Behind the steel face of an outdoor keypad, something must join it to the plastic chassis and keep water from passing between them. From the centre of the face's front, y up, in mm:
- Faceplate's back at depth 0.6; its flat inside measures 99.4×116.4 before the edge curves
- Chassis front at depth 1.6
- Key guide, 62.4×66.4, centred at (0, −6.75), passes through
- Two windows, 8.1×2.8 at (±19, 34), pass through; their shoulders, 13×7.4, lie level with the chassis front and must be held and sealed
- Four clip feet, 5.3 wide at y ±32.7, run from x ±35.5 out to the sides and stand in the gap
- No steady pull on the joint; −10 to +50 °C
- 20,000 a year

The 1 mm gap suits double-sided acrylic foam tape, cut on a steel-rule die. It seals by its adhesive, so no screws are needed to squeeze it, and the foam takes up small unevenness in sheet and moulding.

The outline is 99 × 116 mm, which stays on the faceplate's flat. The central opening clears the guide by 0.4 mm a side. The window holes are 8.9 × 3.6 mm, so a band about 2 mm wide bonds to each shoulder all round.

The clip feet get notches open to the sides, 8.3 mm wide. If these ended at x ±35.5, flush with the ends of the feet, tape laid slightly off would ride up on a foot. So they run on to x ±35.1, for the same 0.4 mm of play as at the guide. Between a notch and the key opening 3.5 mm of tape remains, enough to cut and handle and to keep the ring round the keys closed.

The part in OpenSCAD (millimetres):

```openscad
// Face seal, y up; z = 0 is its front, which lies on the faceplate's back at depth 0.6.

$fn = 96;

WIDTH = 103;
HEIGHT = 120;
ROWS = 4;
PITCH_X = 19;
PITCH_Y = 16.5;
TOP_ROW = 18;
WINDOW_W = 8.5;
WINDOW_H = 3.2;
WINDOW_R = 0.8;
WINDOW_Y = 34;
FIELD_Y = TOP_ROW - (ROWS - 1) * PITCH_Y / 2;
WINDOWS = [[PITCH_X, WINDOW_Y], [-PITCH_X, WINDOW_Y]];
PLAY = 0.2;
GUIDE_W = 62.4;
GUIDE_H = 66.4;
GUIDE_R = 2.4;
SEAT_PLAY = 0.4;
SEAL_W = WIDTH - 4;
SEAL_H = HEIGHT - 4;
SEAL_T = 1;
SEAT_W = GUIDE_W + 2 * SEAT_PLAY;
SEAT_H = GUIDE_H + 2 * SEAT_PLAY;
NOTCH_W = 8.3;
NOTCH_R = 0.9;
CLIP_Y = 32.7;
FOOT_END = 35.5;
NOTCH_END = FOOT_END - SEAT_PLAY;  // the clip feet get the same play as the guide
CLIPS = [for (x = [WIDTH / 2, -WIDTH / 2], y = [CLIP_Y, -CLIP_Y]) [x, y]];

module rounded_rect(w, h, r) {
    offset(r = r)
        square([w - 2 * r, h - 2 * r], center = true);
}

// Rounds inner corners first, then outer ones.
module round_corners(r) {
    offset(r = r) offset(delta = -r)
        offset(r = -r) offset(delta = r)
            children();
}

module notches() {
    for (p = CLIPS)
        translate(p)
            square([WIDTH - 2 * NOTCH_END, NOTCH_W], center = true);
}

module seat() {
    translate([0, FIELD_Y])
        rounded_rect(SEAT_W, SEAT_H, GUIDE_R);
}

module windows() {
    for (p = WINDOWS)
        translate(p)
            rounded_rect(WINDOW_W + 2 * PLAY, WINDOW_H + 2 * PLAY, WINDOW_R);
}

module seal() {
    linear_extrude(SEAL_T)
        difference() {
            round_corners(NOTCH_R)
                difference() {
                    square([SEAL_W, SEAL_H], center = true);
                    notches();
                }
            seat();
            windows();
        }
}

seal();
```
